This is the walk-on middle panel of a turntable set flush in a factory floor. It closes the space between two rails and comes off for greasing the bearing below.

From the table's centre, x across the rails and y along them:
- supports are 10 mm wide ribs along x = ±585 and y = ±590 mm; M8 threads at x = ±605, y = ±170 and ±520 mm;
- the rails' inner faces are at x = ±675 mm, and wheel flanges run as far in as x = ±645 mm, 20 mm below the floor's level;
- the next floor plates begin at y = ±591 mm;
- in the middle, other steelwork stands 3 mm below the panel's underside and must not be touched.

Load: one wheel of 2,000 N anywhere. The floor is washed. 50 a year.

The panel spans about 1,170 mm each way with no support in the middle, so sag sets its thickness. In 10 mm steel a 2,000 N wheel at the centre presses it down 1.7 mm, and its own weight 0.3 mm: 2 mm in all, within the 3 mm below it if the plate is flat. Rolled plate of this size can be bowed by more than the 1 mm that is left, so its crowned side must lie up, and the holes are countersunk from that side. An 8 mm plate would sag 3.2 mm under the wheel alone and strike the steelwork.

It is one laser-cut S235 rectangle of 1,280 x 1,178 mm. The edges along the rails stop at x = ±640 mm, 5 mm short of the wheel flanges. The other two lie 4 mm on to their ribs and leave 2 mm to the next plates.

Eight countersunk M8 holes keep the screw heads flush for feet and wheels. The price of the thickness is 118 kg, so the panel needs lifting gear. Its eight screw holes give that gear nothing to hold: they are plain, and the threads are in the frame below. So the panel has four M10 threads of its own right through, at x = ±300, y = ±300 mm, clear of the steelwork below, for lifting eyes; M10 x 10 set screws close them flush. It is painted, but smooth paint is slippery on a washed floor, so the paint on top has quartz grit in it. The countersinks, the threads and a 30 mm circle round each thread are kept free of grit, so that the screws lie flush and the eyes seat flat.

The part in build123d (millimetres):

```python
"""Centre cover."""

from build123d import *

GAUGE = 1350
GROOVE = 35
GROOVE_X = GAUGE / 2 - GROOVE
TOP_T = 10
TOP_SEAM = 2
SEAM_Y = 590
RIB_T = 10
EDGE_RIB_X = 585
BOSS = 30
BOSS_OFF = (RIB_T + BOSS) / 2
CENTRE_SCREWS = [(s * (EDGE_RIB_X + BOSS_OFF), y) for s in (-1, 1) for y in (-520, -170, 170, 520)]
EYE_PITCH = 600  # threads for lifting eyes, closed by set screws
CLEAR = {3: 3.4, 4: 4.5, 5: 5.5, 6: 6.6, 8: 9, 10: 11, 12: 13.5, 16: 17.5, 20: 22}  # ISO 273 medium
SUNK_D = 17.92  # ISO 10642 M8
Z = Vector(0, 0, 1)


def cover(face, screws, thickness=TOP_T):
    with BuildPart() as part:
        extrude(face, thickness, dir=Z)
        with Locations(*[(x, y, thickness) for x, y in screws]):
            CounterSinkHole(CLEAR[8] / 2, SUNK_D / 2, counter_sink_angle=90)
    return part.part


with BuildSketch() as sketch:
    Rectangle(2 * GROOVE_X, 2 * SEAM_Y - TOP_SEAM)
    with GridLocations(EYE_PITCH, EYE_PITCH, 2, 2):
        Circle(5, mode=Mode.SUBTRACT)  # M10

result = cover(sketch.sketch, CENTRE_SCREWS)  # the paint on top has grit in it
```
